An installer opens a small wire clamp with this part, using one finger and no tool. Datum, mm: x inward from the wire entry, y up from the board, z across, from the slot's middle.

- It turns on two stubs, 2 in diameter and 1 long, at (6.4, 11.4), in a slot 2.9 wide. Clamps stand at 3.5 pitch.
- Below lies a spring with a level back at y 8.4, from x 7.4 to 12.6, curving down toward the entry. Opening presses its front end down by 2; it pushes back with up to 15 N.
- Open, it rests at 85° against a face of the housing from (5.2, 9.8) to (4.7, 9.1), and must stay there. Shut, it rests on another, from (2, 11.7) to (4.4, 11.2), and lies flush with the housing's top at y 13.3; the top corner is cut away from (0, 9.8) to (3.8, 13.3).
- A sprung pip, radius 1 and 0.4 high, stands at (9.25, 11.4) on the wall at z -1.45.
- The opposite wall has a tongue there that moves 0.35 into the slot.
- 900,000 a year, up to +50 °C.

Fifteen newtons on a part 2.7 mm thick, held for as long as the clamp stands open, calls for a stiff plastic that creeps little: PBT-GF30 V0. Everything is drawn along the pivot, so the part moulds without slides.

The cam sits 3.45 mm from the pivot and the fingertip 8.6 mm, so opening takes at most 15 × 3.45 / 8.6 = 6 N before friction. At 85° the cam lies almost under the pivot. The pressed spring slopes there, so its push passes the pivot on the far side and holds the lever open against its heel.

The bore is 2.2 mm, for free running on the stubs. A dimple, 1.5 mm wide and 0.4 mm deep, takes the pip when shut, and a shallow recess on the other face leaves room for the neighbouring tongue.

Outside the slot, the paddle widens to 3.1 mm for the finger and still leaves 0.4 mm to the next one. It overhangs the entry by 2.2 mm so that a fingertip can lift it.

CAD program (CadQuery, mm):

```python
"""Signal lever. The pole's pip keeps it shut; its tail presses the spring down, and passes centre before the heel meets its stop."""

import math
import cadquery as cq

PLAY = 0.2
SLOT = 2.9
LEVER_W = 2.7
PADDLE_W = 3.1
LENGTH = 15.6
PIVOT = cq.Vector(6.4, 11.4)
CAM_ARM, CAM_ANGLE = 3.45, 3
POLE_H = 13.3
CREST, CREST_R = cq.Vector(9.2, POLE_H), 1
PIVOT_D = 2
HUB_R = 1.85
HEEL_R, HEEL_ANGLE, CAM_NOSE = 2.7, -42, 0.8
LEVER_TIP = -2.2
LEVER_SEAT, SEAT_DROP = cq.Vector(1, 11.9), cq.Vector(0, -0.6)
PIP_R, PIP_H, DIMPLE_D = 1, 0.4, 1.5  # detent of the shut lever
DETENT_GIVE = 0.35
PADDLE = [(LEVER_TIP, 12), (0.6, 11.3), (1.3, 11.3), (2.8, 12.7), (2.8, POLE_H), (0, POLE_H), (LEVER_TIP, 13)]


def polar(radius, angle):
    a = math.radians(angle)
    return cq.Vector(radius * math.cos(a), radius * math.sin(a))


cam = PIVOT + polar(CAM_ARM, CAM_ANGLE)
flank, tail = (cam + polar(CAM_NOSE, angle) for angle in (-60, 65))

lever = (
    cq.Workplane("XY")
    .polyline([PIVOT, PIVOT + polar(HEEL_R, HEEL_ANGLE), flank, tail, CREST,
               cq.Vector(2, POLE_H), cq.Vector(1, 12.5), LEVER_SEAT, PIVOT + SEAT_DROP])
    .close()
    .extrude(LEVER_W / 2, both=True)
    .edges(cq.selectors.NearestToPointSelector(CREST.toTuple()))
    .fillet(CREST_R)
)
hub = cq.Workplane("XY", origin=PIVOT).circle(HUB_R).extrude(LEVER_W / 2, both=True)
nose = cq.Workplane("XY", origin=cam).circle(CAM_NOSE).extrude(LEVER_W / 2, both=True)
bore = cq.Workplane("XY", origin=PIVOT).circle((PIVOT_D + PLAY) / 2).extrude(LEVER_W, both=True)
lever = lever.union(hub).union(nose).cut(bore)

# dimple for the pip
dimple = (
    cq.Workplane("XY", origin=PIVOT + cq.Vector(HUB_R + PIP_R, 0, -SLOT / 2))
    .circle(DIMPLE_D / 2)
    .extrude(PIP_H + PLAY / 2)
)

# room for the next pole's tongue
room = (
    cq.Workplane("XY", origin=PIVOT + cq.Vector(0, 0, SLOT / 2))
    .polyline([(HUB_R, -3), (5, -3), (5, 2), (0.4, 2), (HUB_R, 0.7)])
    .close()
    .extrude(-DETENT_GIVE)
)
lever = lever.cut(dimple).cut(room)

# paddle
outline = (
    cq.Workplane("XY")
    .box(LENGTH, 2 * POLE_H, PADDLE_W, centered=(False, False, True))
    .edges("|Y")
    .fillet(0.3 * PADDLE_W)
    .translate((LEVER_TIP, 0, 0))
)
paddle = (
    cq.Workplane("XY")
    .polyline(PADDLE)
    .close()
    .extrude(PADDLE_W / 2, both=True)
    .edges("|Z and <X")
    .fillet(0.4)
    .intersect(outline)
)

result = lever.union(paddle)
```
